A robot finds its dock by a 38 kHz infrared beacon. Two receivers look out through the robot's rear wall, and each needs a window that lets the beam in and keeps water out.

- The wall is 1.8 mm thick, with two round holes of 8.0 mm, 12 mm apart between centres.
- The window may not stand proud of the wall's outer face, where part of the dock slides in.
- The receiver's face is 4.7 mm behind the wall's inner face.
- A water spout docks 18 mm above the holes, so drips run over the windows.
- No load but a wiping finger.
- Two per robot, 400,000 a year.

Polycarbonate passes near infrared even when dyed black, and it takes a polished face straight from the mould. The part is a plug with a flange, put in from behind.

The plug is 7.8 mm across, which leaves 0.1 mm all round in the hole, and 1.8 mm long, so it ends flush with the outer face. The flange is 10 mm across and 1.2 mm thick. It gives a ring 1 mm wide to bond against the inner face, which also seals out drips. Two flanges at 12 mm centres still stand 2 mm apart.

A 5.4 mm recess from behind leaves a face 1.2 mm thick, the same as the plug's side wall and the flange. Even walls cool evenly, so the optical face does not sink. The flange ends 3.5 mm short of the receiver.

CAD program (CadQuery, mm):

```python
"""Beacon window."""

import cadquery as cq

THIN = 1.8

window = (
    cq.Workplane("XY")
    .circle(10 / 2)
    .extrude(-1.2)
    .union(cq.Workplane("XY").circle(7.8 / 2).extrude(THIN))
    .cut(cq.Workplane("XY", origin=(0, 0, -1.2)).circle(5.4 / 2).extrude(THIN))
)

result = window
```
